One seal must close round any cable sheath from 6 to 14 mm in an explosion-proof gland and hold 30 bar from the box's side. Its housing is measured from a flat ledge at the inner end, pierced by a 14.2 mm cable passage. From the ledge a cone opens at 35 degrees to the axis, from 18.4 to 23.5 mm across. A smooth 23.5 mm bore follows up to 6.8 mm from the ledge, then an M25 x 1.5 thread with the same core.

A flat metal washer, 23.2 mm outside and 14.4 mm inside, presses on the other end with up to 3.2 kN. It can start 13 mm from the ledge and stops at 4.7 mm. Before a cable is fitted, a plain disc lies between washer and seal and must close the bore. Expect oil mist and -40 to +100 °C. The yearly need is 30,000.

Rubber keeps its volume, so a sleeve shortened in a closed housing has to close inward. At 23.3 mm outside, 14.1 mm inside and 12 mm long, it holds about 2,900 mm³. Round a 6 mm cable that fills the housing at a length of about 8 mm, well before the washer's stop at 4.7 mm; the rest of the stroke builds pressure.

The last 3.5 mm taper at 35 degrees to 18.4 mm, to match cone and ledge. Behind the taper the wall is 4.6 mm, thicker than the 4.1 mm gap round a 6 mm cable in the passage, which helps to keep the rest of the seal from following its nose into it. A greased thin cable remains to be tested.

The other end is flat, so that a plain disc can seal on it. Nitrile stands the oil; its stiffness at -40 °C and its ageing at 100 °C must be tested. The seal is compression-moulded, with the mould parting at the 1 mm chamfer of the flat end, and a core pin forms a clean through bore.

CAD program (FreeCAD, mm):

```python
"""Cable seal: z = 0 at its flat end; the tapered end, at z = 12, meets the housing's ledge."""

import FreeCAD as App
import Part
from FreeCAD import Vector
from math import radians, tan

SEAL_D = 23.3
SEAL_BORE = 14.1  # passes a 14 mm cable; the wall is thicker than the passage's gap round a 6 mm one
SEAL_L = 12
TAPER_L = 3.5
TAPER = tan(radians(35))  # slope of the seal's nose and of its seat
TIP_D = SEAL_D - 2 * TAPER_L * TAPER
SEAL_EDGE = 1


def rim(part, d, end):
    """The round edge of diameter d at the lower (0) or upper (-1) end."""
    edges = [e for e in part.Edges if isinstance(e.Curve, Part.Circle) and abs(e.Curve.Radius - d / 2) < 0.01]
    return sorted(edges, key=lambda e: e.CenterOfMass.z)[end]


body = Part.makeCylinder(SEAL_D / 2, SEAL_L - TAPER_L)
nose = Part.makeCone(SEAL_D / 2, TIP_D / 2, TAPER_L, Vector(0, 0, SEAL_L - TAPER_L))
seal = body.fuse(nose).removeSplitter()
seal = seal.cut(Part.makeCylinder(SEAL_BORE / 2, SEAL_L + 2, Vector(0, 0, -1)))
seal = seal.makeChamfer(SEAL_EDGE, [rim(seal, SEAL_D, 0)])

result = seal
Part.show(result)
```
